Each foot of a gantry's bridge rides on one of these carriages, 400 a year, which brings it up to 900 N of weight, 450 N·m of tipping and 680 N of belt pull. From the middle of its four ball blocks' tops, the blocks are centred at (±187, ±52), with M5 threads on a 32 mm square, inner edges at ±31 and grease ports at (±216, ±52); the foot sits 34 higher, with M6 screws at (±60 and ±190, ±79) and 5 mm pins at (±125, 79). A fixed cover 140 wide passes between 25 and 28 up, its long edges sloping down to 16.5, kept off by two buttons on 6 mm pegs at (0, ±31); a belt clamp 50 wide lies 5 up, with M5 screws at (±10 and ±30, ±20.5); a switch flag hangs 5 below on M3 screws at (−2.5 and −11.5, 13); and the track's walls end 2 below. Only the left carriage gets the pins and the flag; the right foot, unpinned, finds its own place across its carriage.

The foot must be carried round a fixed cover, so the section is a wide U: a 13 mm deck on the blocks and a 12 mm wing at each edge, rising outside the cover with 3 mm to spare. That shape is constant along its length. I extrude it in 6063-T6, cut it to 450 mm, and face the block seats, the wings' tops and the keel.

The middle drops into a keel 60 wide, 1 mm clear of the blocks on each side. Its 51 mm trough takes the belt clamp at the right height, and its 10 mm floor holds the clamp's threads. The flag screws to its underside.

The block screws sink 6.5 mm into the deck. The foot's M6 threads go 14 mm down the wings. Grease reaches each block through a drilled way from a nipple sunk in the carriage's side, so the cover can stay on.

The model, in CadQuery:

```python
"""X carriage.

x runs along the track and z upward; the middle of the blocks' tops lies at (0, 0, 64).
"""

import cadquery as cq

UP = (0, 0, 1)
DOWN = (0, 0, -1)
PITCH = {3: 0.5, 4: 0.7, 5: 0.8, 6: 1, 8: 1.25}
CORE = {3: 2.5, 4: 3.3, 5: 4.2, 6: 5, 8: 6.8}
CLEAR = {3: 3.4, 4: 4.5, 5: 5.5, 6: 6.6, 8: 9}
POINT = 0.3  # height of a drill's point, by its diameter
PIN_LEAD_IN = 0.3
PRESS = 0.02  # taken off a bore that a bearing or a dowel is pressed into, N7
X_CARRIAGE = 450
WIDTH = 170
DECK = 36
DOWEL_DEPTH = 10
RAIL_Y = 52
BLOCK_H = 28
BLOCK_HOLES = 32
BLOCK_INSET = 38
GREASE_X = 29
GREASE_Z = 71.5
GREASE_D = 3
NIPPLE_H = 3
NIPPLE_L = 5.5
NIPPLE_WELL = (11, 2.5)
CARRIAGE_UNDER, CARRIAGE_DECK, CARRIAGE_TOP = DECK + BLOCK_H, 77, 98
WING_T = 12
WING_Y = (WIDTH - WING_T) / 2
KEEL_W, KEEL_Z, TROUGH_W, TROUGH_Z = 60, 59, 51, 69  # the dropped middle that carries the belt clamp
X_WING_SCREWS = (60, 190)
X_WING_PIN = 125
GLIDE_PEG = 6
GLIDE_Y = 31
CLAMP_X = 20
CLAMP_SCREWS = (10, 20.5)
FLAG_SCREWS = (4.5, 13)
FLAG_X = -7  # the flag's middle along the carriage


def bores(spots, way, points):
    """Solids of revolution through (diameter, z), sunk into the metal at each spot."""
    tool = (
        cq.Workplane("XZ")
        .polyline([(d / 2, z) for d, z in points])
        .close()
        .revolve(360, (0, 0, 0), (0, 1, 0))
        .val()
    )
    out = cq.Vector(*way) * -1
    return cq.Workplane("XY").newObject(
        [tool.moved(cq.Plane(origin=spot, normal=out).location) for spot in spots]
    )


def plain(spots, way, d, depth):
    return bores(spots, way, [(0, 0), (d, 0), (d, -depth), (0, -depth - POINT * d)])


def tapped(spots, way, size, depth):
    core, drilled = CORE[size], depth + 2 * PITCH[size]
    return bores(spots, way, [(0, 0), (size, 0), (size, -depth), (core, -depth),
                              (core, -drilled), (0, -drilled - POINT * core)])


def reamed(spots, way, d, depth):
    core, drilled = round(d - 0.2, 1), depth + 0.5
    return bores(spots, way, [(0, 0), (d + 2 * PIN_LEAD_IN, 0), (d, -PIN_LEAD_IN), (d, -depth), (core, -depth),
                              (core, -drilled), (0, -drilled - POINT * core)])


def both(points):
    """The points and their mirror images about the second axis."""
    return [(s * a, b) for a, b in points for s in (1, -1)]


def four(a, b):
    return both([(a, b), (a, -b)])


def level(points, z):
    return [(a, b, z) for a, b in points]


# the extrusion
half = [
    (KEEL_W / 2, KEEL_Z),
    (KEEL_W / 2, CARRIAGE_UNDER),
    (WIDTH / 2, CARRIAGE_UNDER),
    (WIDTH / 2, CARRIAGE_TOP),
    (WIDTH / 2 - WING_T, CARRIAGE_TOP),
    (WIDTH / 2 - WING_T, CARRIAGE_DECK),
    (TROUGH_W / 2, CARRIAGE_DECK),
    (TROUGH_W / 2, TROUGH_Z),
]
bar = (
    cq.Workplane("YZ", origin=(-X_CARRIAGE / 2, 0, 0))
    .polyline(half + [(-y, z) for y, z in reversed(half)])
    .close()
    .extrude(X_CARRIAGE)
    .edges("|X")
    .edges(cq.selectors.BoxSelector((-1, -TROUGH_W / 2 - 1, CARRIAGE_DECK - 1),
                                    (1, TROUGH_W / 2 + 1, CARRIAGE_DECK + 1)))
    .fillet(1)
)

# blocks
block_x = X_CARRIAGE / 2 - BLOCK_INSET
block_spots = [(x + a, y + b) for x, y in four(block_x, RAIL_Y) for a, b in four(BLOCK_HOLES / 2, BLOCK_HOLES / 2)]
bar = (
    bar.copyWorkplane(cq.Workplane("XY", origin=(0, 0, CARRIAGE_DECK)))
    .pushPoints(block_spots)
    .cboreHole(CLEAR[5], 9, 6.5, CARRIAGE_DECK - CARRIAGE_UNDER)
)

# wings
wing_spots = [p for x in X_WING_SCREWS for p in four(x, WING_Y)]
bar = bar.cut(tapped(level(wing_spots, CARRIAGE_TOP), DOWN, 6, 14))
bar = bar.cut(reamed(level(both([(X_WING_PIN, WING_Y)]), CARRIAGE_TOP), DOWN, round(5 - PRESS, 2), DOWEL_DEPTH))

# grease holes, from a nipple in the carriage's side to the top port of each block
grease_x = block_x + GREASE_X
bar = bar.cut(plain(level(four(grease_x, RAIL_Y), CARRIAGE_UNDER), UP, GREASE_D, GREASE_Z - CARRIAGE_UNDER))
for side in (1, -1):
    mouths, way = level(both([(grease_x, side * WIDTH / 2)]), GREASE_Z), (0, -side, 0)
    bar = bar.cut(plain(mouths, way, CORE[6], WIDTH / 2 - RAIL_Y + GREASE_D / 2))
    bar = bar.cut(tapped(mouths, way, 6, NIPPLE_H + NIPPLE_L + 2))
    bar = bar.cut(plain(mouths, way, *NIPPLE_WELL))

# flag and belt clamps
flag_spots = [(FLAG_X + x, y) for x, y in both([FLAG_SCREWS])]
clamp_spots = [(s * CLAMP_X + a, b) for s in (1, -1) for a, b in four(*CLAMP_SCREWS)]
bar = bar.cut(tapped(level(flag_spots, KEEL_Z), UP, 3, 6))
bar = (
    bar.copyWorkplane(cq.Workplane("XY", origin=(0, 0, TROUGH_Z)))
    .pushPoints(clamp_spots)
    .hole(5, TROUGH_Z - KEEL_Z)
)

# glides
bar = bar.cut(reamed([(0, s * GLIDE_Y, CARRIAGE_DECK) for s in (1, -1)], DOWN, GLIDE_PEG, 7))

result = bar
```
